A shaft is needed that turns by 180° each time a pin slides 12 mm along it, and turns back when the pin returns. It carries a cleaning tip, to which play may leave about 160°. Only a light spring, 4.7 to 8.6 N, drives the return. Count rearward from the shaft's front end.

- Pin: a cone with a 2 mm tip and 20° flanks, its tip 3.25 mm from the axis. It rests at 68.55 mm and moves to 56.55 mm.
- Tip piece: a lug 2 x 1.6 mm and 1.5 mm long, on a neck 1.1 mm wide and 5.5 mm long. It slides 4 mm, takes the torque and must not pull out. A 3.5 mm spring presses on the front end with up to 5.9 N.
- Nozzle round it: bore 4.1 mm at the front, 5 mm at 50.2 mm.
- Carriage: a 5.3 mm hole from 50.3 to 51.5 mm, a 5.2 mm bearing from 73.6 mm, and a thrust wall at 74.8 mm with a 3.4 mm hole.
- Two runs of 0.3 mm strand pass along it and out through that hole.

Dry running; 200,000 a year.

Half a turn in 12 mm is a lead of 24 mm. At the pin's mean radius of 3.9 mm the slope is 0.98, while dry acetal at a friction of 0.4 on 30° flanks uses 0.46. So the weak spring can turn it back, and acetal it is.

The groove lies in a 9 mm drum, on a floor 3 mm wide along the shaft. The steep flanks help the shaft run back, and the wide floor still lets the mould's halves and one side slide release them. Square to its slant, the groove is just over 2 mm wide at the pin's tip, so little turn is lost there. With the play in the bearings, at the thrust faces and in the T-slot as well, about 160° of the 180° reach the tip. Rearward thrust goes into a 5 mm hub, whose small radius keeps friction torque low. Forward thrust meets a 6.2 mm face.

The rod is 3.9 mm, with a 4.7 mm journal near the drum. Two open slots, 1.2 mm wide, leave a 1.6 mm web and carry the strand into the hollow drum. At the front a T-slot takes the lug from the side. It holds the spring's preload inside the shaft, off the bearings.

CAD program (FreeCAD, mm):

```python
"""Rotary shaft. Origin at the front end. The helical groove in its hollow drum takes the frame's pin."""

from math import radians, tan
import FreeCAD as App
import Part
from FreeCAD import Vector

core_draft = 0.5
wall = 1.2
play = 0.1
clear = 0.3  # between pieces that only pass each other
stroke, shaft_turn = 12, 180  # mm and degrees a push; play leaves the tip about 160
nozzle_step = -44
flange_t = 1.4
front_y = 21.5
flange_y = front_y + wall + play
shoulder_y = flange_y + flange_t + play
drum_d, drum_length, drum_bore = 9, 21.5, 3.4
drum_y = shoulder_y + wall + clear
hub_d, hub_length = 5, wall + clear  # its end takes the thrust, at a radius small enough for the cam to run back
thrust_d = 6.2  # the drum's front bears on this small face when the pin slides forward and nothing presses on the tip
rod_d, journal_d, journal_length = 3.9, 4.7, 6
cam_lead = stroke * 360 / shaft_turn
cam_floor_r, cam_floor_w, cam_flank, cam_overrun = 3.1, 3, 30, 25  # steep flanks, so that the cam runs back; the wide floor lets them leave the mould
pin_y = drum_y + (drum_length + stroke) / 2
strand_slot, strand_web = 1.2, 1.6
head_travel = 4
collar_t = 1.2
collar_y = nozzle_step + 0.8
lug_w, lug_length = 2, 1.5  # hooks into the shaft, so that the spring's preload loads no bearing
head_spring_fitted = 16
head_spring_y = collar_y + collar_t
shaft_y = head_spring_y + head_spring_fitted


def block(x0, x1, y0, y1, z0, z1):
    """A straight block, rooted at z0."""
    return Part.makeBox(x1 - x0, y1 - y0, z1 - z0, Vector(x0, y0, z0))


def turned(profile):
    """A body of revolution about Y, from (diameter, y) corners."""
    points = [Vector(0, y, d / 2) for d, y in profile]
    face = Part.Face(Part.makePolygon(points + points[:1]))
    return face.revolve(Vector(0, 0, 0), Vector(0, 1, 0), 360)


def widened(d, length, angle=core_draft):
    return d + 2 * length * tan(radians(angle))


drum, half = drum_y - shaft_y, strand_slot / 2
hub, end = drum + drum_length, drum + drum_length + hub_length
shaft = turned([
    (0, 0), (rod_d, 0), (rod_d, drum - journal_length - 1), (journal_d, drum - journal_length), (journal_d, drum), (thrust_d, drum), (drum_d, drum + clear),
    (drum_d, hub), (hub_d, hub), (hub_d, end), (drum_bore, end), (widened(drum_bore, drum - end), drum), (0, drum),
])
for z0, z1 in ((strand_web / 2, drum_d / 2), (-drum_d / 2, -strand_web / 2)):  # the strand runs out in one groove and back in the other
    shaft = shaft.cut(block(-half, half, 0, drum, z0, z1))
shaft = shaft.cut(block(-half, half, 0, lug_length, -rod_d, rod_d))  # T-slot for the head's lug
shaft = shaft.cut(block(-lug_w / 2 - play, lug_w / 2 + play, lug_length, 2 * lug_length + head_travel + clear, -rod_d, rod_d))
shaft = shaft.removeSplitter()

start = App.Placement(
    Vector(0, pin_y - shaft_y + cam_lead * cam_overrun / 360, 0),
    App.Rotation(Vector(0, 0, -1), Vector(1, 0, 0), Vector(0, -1, 0), "ZXY")
    * App.Rotation(Vector(0, 0, 1), -cam_overrun),
)
depth = drum_d / 2 + clear - cam_floor_r
mouth = widened(cam_floor_w, depth, cam_flank)
helix = Part.makeHelix(cam_lead, cam_lead * (shaft_turn + 2 * cam_overrun) / 360, drum_d / 2)
profile = Part.makePolygon([
    Vector(cam_floor_r, 0, -cam_floor_w / 2),
    Vector(cam_floor_r + depth, 0, -mouth / 2),
    Vector(cam_floor_r + depth, 0, mouth / 2),
    Vector(cam_floor_r, 0, cam_floor_w / 2),
    Vector(cam_floor_r, 0, -cam_floor_w / 2),
])
groove = Part.Wire(helix).makePipeShell([profile], True, True)
groove.Placement = start

result = shaft.cut(groove)
Part.show(result)
```
